- Holds a heated plate in the arm of a hair straightener and lets it float 0.6 mm. Two per product, 200,000 a year, the same in both arms.
- Datum: x across, y from the hinge axis, z from the plate's hot face into the arm.
- Plate: 24 x 75 mm, centred at y 141.5, 1.4 mm thick. Its two feet span x ±4.2 to 7.6, z 4.2 to 5.2. A fuse on its back reaches z 7.0. It runs at 210 °C. The crimped splices on its leads lie behind it, across x ±3.1, from y 97 to 102, and reach z 7.5.
- Under each foot: a silicone tube 3.1 mm round and 30 mm long, with a keel 1.2 mm wide, to be squeezed 0.3 mm.
- Arm: rim at z 3.5, x ±14; a slot 6.2 x 1.3 mm in the tip at z 4.7; bosses for 2 mm screws at x ±5.5, y 98.4, z 6.5.
- Insulating sheet behind, with 3 mm holes 15 mm each side of the plate's centre.
- A cover hooks under the rear edge at x ±10.5 and pulls with 75 N in a drop.

At 210 °C beside the plate I want PPS with 40 % glass, moulded in a hot tool.

A frame lies on the arm's rim and leaves the plate 0.2 mm at each side. Four lips stand between the plate's back and its feet, from z 2.0 to 4.2. The feet rest on them, and the plate's back meets them after 0.6 mm. A window over each lip lets the core form it, so only the tongue at the tip needs a slide. The rear is open, and the plate slides in there.

The trough's floor is at z 7.9, 0.3 mm clear of the fuse when the plate is pushed in. Slots 1 mm wide pinch the tubes' keels.

Two lugs take the screws, on each side of an arch for the leads. A 1.5 mm radius at their roots and two gussets in the frame help against the cover's pull. Two pins locate the sheet.

The part in FreeCAD (millimetres):

```python
"""Plate carrier."""

import math
import FreeCAD as App
import Part
from FreeCAD import Vector

DRAFT = 0.6
GAP = 0.2  # between mouldings
TIP = 184.5
RIM = 3.5
WALL = 1.6
PLATE_W = 24
PLATE_L = 75
PLATE_Y = 141.5
PLATE_T = 1.4
PLATE_R = 1.5
FOOT_X = (4.2, 7.6)
FOOT_Z = 4.2
FLOAT = 0.6
FRAME_HALF, FRAME_Z, FRAME_REAR, FRAME_FRONT = 13.2, 1, PLATE_Y - PLATE_L / 2 - 0.3, PLATE_Y + PLATE_L / 2 + GAP
TROUGH_X, FLOOR_Z, CARRIER_T = 7.8, 7.9, 1.2
STATIONS, LIP_L = (112, 171), 10  # the carriers' lips
NOSE_W = 6
NOSE_Z = 4.7
LUG_XS = (-5.5, 5.5)
LUG_Y = 98.4
LUG_Z = 5.5
LUG_T = 1
LUG_HALF = 2.6
LUG_GAP, LUG_R = 6.6, 1.5  # the splices lie between the lugs; LUG_R: at their roots
PAD_X = sum(FOOT_X) / 2
PAD_D = 3.1
PAD_L = 30
KEEL_SLOT = 1
SHIELD_PINS = (-15, 15)
SHIELD_HOLE = 3
HOOK_IN = 1.6
CLEAR_D = 2.3
RIB = 1.1


def rib(x, y, w, l, z0, z1=20):
    """A block of w x l at its free end z0, which grows by its draft toward z1."""
    grow = 2 * abs(z1 - z0) * math.tan(math.radians(DRAFT))
    ends = sorted([(z0, w / 2, l / 2), (z1, (w + grow) / 2, (l + grow) / 2)])
    (low, low_x, low_y), (high, high_x, high_y) = ends
    # a wedge tapers along its Y, so it is stood up
    block = Part.makeWedge(-low_x, low, -low_y, -high_y, -high_x, low_x, high, low_y, high_y, high_x)
    return block.rotated(Vector(0, 0, 0), Vector(1, 0, 0), 90).translated(Vector(x, y, 0))


def post(x, y, d, z0, z1=20, draft=DRAFT):
    """A round post of d at its free end z0, which grows by its draft toward z1."""
    h = abs(z1 - z0)
    return Part.makeCone(
        d / 2, d / 2 + h * math.tan(math.radians(draft)), h, Vector(x, y, z0), Vector(0, 0, z1 - z0)
    )


def prism(points, direction):
    """The closed outline through the points, extruded."""
    return Part.Face(Part.makePolygon(points + points[:1])).extrude(direction)


def trough(half, z0, z1, rear, front):
    """A prism along the carrier, with drafted sides and chamfered corners."""
    side = [(half, z0), (half - 0.08, z1 - (half - 6.8)), (6.8, z1)]
    outline = side + [(-x, z) for x, z in side[::-1]]
    return prism([Vector(x, front, z) for x, z in outline], Vector(0, rear - front, 0))


def lip_windows():
    return [rib(side * 8, y, 5, LIP_L, FOOT_Z, 12) for side in (-1, 1) for y in STATIONS]


def over_lugs():
    """The room for the shell's bosses, rounded at the lugs' roots."""
    room = rib(0, FRAME_REAR - CARRIER_T - 5, 30, 10, LUG_Z + LUG_T)
    roots = [
        e
        for e in room.Edges
        if e.CenterOfMass.z < LUG_Z + LUG_T + 0.01 and e.CenterOfMass.y > FRAME_REAR - CARRIER_T - 0.01
    ]
    return room.makeFillet(LUG_R, roots)


def lugs():
    """The trough runs on behind the plate, clear of its feet, and takes a screw on each side of an arch for the leads."""
    arch = rib(0, LUG_Y, LUG_GAP, 20, FLOOR_Z, 0)
    crown = [
        e for e in arch.Edges if e.CenterOfMass.z > FLOOR_Z - 0.01 and abs(e.CenterOfMass.y - LUG_Y) < 0.01
    ]
    arch = arch.makeFillet(0.6, crown)
    body = (
        trough(TROUGH_X + CARRIER_T, RIM, FLOOR_Z + CARRIER_T, LUG_Y - LUG_HALF, FRAME_REAR)
        .cut(rib(0, LUG_Y, 2 * TROUGH_X, 20, LUG_Z, 0))
        .cut(arch)
        .cut(over_lugs())
    )
    for x in LUG_XS:
        body = body.cut(post(x, LUG_Y, CLEAR_D, LUG_Z))
    return body


front = FRAME_FRONT
right, left = Vector(FRAME_HALF, front + 1, FRAME_Z), Vector(-FRAME_HALF, front + 1, FRAME_Z)
rear_left, rear_right = Vector(-FRAME_HALF, FRAME_REAR, FRAME_Z), Vector(FRAME_HALF, FRAME_REAR, FRAME_Z)
outline = Part.Wire(
    [
        Part.Arc(right, Vector(0, TIP, FRAME_Z), left).toShape(),
        Part.LineSegment(left, rear_left).toShape(),
        Part.LineSegment(rear_left, rear_right).toShape(),
        Part.LineSegment(rear_right, right).toShape(),
    ]
)
frame = Part.Face(outline).extrude(Vector(0, 0, RIM - FRAME_Z))
corners = [e for e in frame.Edges if abs(e.CenterOfMass.y - (front + 1)) < 0.01]
frame = frame.makeFillet(3, corners)
bottom = [
    e for e in frame.Edges if e.CenterOfMass.z < FRAME_Z + 0.01 and e.CenterOfMass.y > FRAME_REAR + 0.01
]
frame = frame.makeFillet(0.4, bottom)

# the plate floats in this pocket
pocket_w, pocket_l = PLATE_W + 2 * GAP, PLATE_L + 4 + 2 * GAP
pocket = Part.makeBox(
    pocket_w,
    pocket_l,
    PLATE_T + FLOAT - FRAME_Z,
    Vector(-pocket_w / 2, PLATE_Y - 2 - pocket_l / 2, FRAME_Z),
)
uprights = [e for e in pocket.Edges if abs(e.tangentAt(e.FirstParameter).z) > 0.9]
pocket = pocket.makeFillet(PLATE_R, uprights)
body = (
    frame.cut(pocket)
    .fuse(trough(TROUGH_X + CARRIER_T, RIM, FLOOR_Z + CARRIER_T, FRAME_REAR, front))
    .cut(trough(TROUGH_X + 0.05, 0, FLOOR_Z, FRAME_REAR, front))
)

for side in (-1, 1):
    for y in STATIONS:
        body = body.fuse(rib(side * 7.6, y, 2.2, LIP_L - 1, FOOT_Z, PLATE_T + FLOAT))
for window in lip_windows():
    body = body.cut(window)

seat_x = PAD_X - PAD_D / 2 - 0.4 - RIB / 2  # a seat for each pad, with room to spread
for side in (-1, 1):
    body = body.fuse(rib(side * seat_x, PLATE_Y, RIB, PAD_L + 2 * (GAP + RIB), FLOOR_Z - 1.2, FLOOR_Z))
for side in (-1, 1):
    body = body.cut(rib(side * PAD_X, PLATE_Y, KEEL_SLOT, PAD_L + GAP, FLOOR_Z + CARRIER_T, FLOOR_Z - 0.5))
for y in SHIELD_PINS:
    body = body.fuse(post(0, PLATE_Y + y, SHIELD_HOLE - 0.05, FLOOR_Z + CARRIER_T + 0.8, FLOOR_Z + CARRIER_T))

body = body.fuse(lugs())
for side in (-1, 1):  # gussets, where the cover's hooks pull
    body = body.fuse(rib(side * (TROUGH_X + 2.2), FRAME_REAR + HOOK_IN + 0.8, 3, RIB, RIM + 2, RIM))

end, stem, top = TIP - GAP, TIP - WALL - 0.5, NOSE_Z + CARRIER_T
profile = [(stem - 1.4, RIM), (stem, RIM), (stem, NOSE_Z), (end, NOSE_Z), (end - 0.1, top), (stem - 1.35, top)]
nose = prism([Vector(-NOSE_W / 2, y, z) for y, z in profile], Vector(NOSE_W, 0, 0))

result = body.fuse(nose).removeSplitter()
Part.show(result)
```
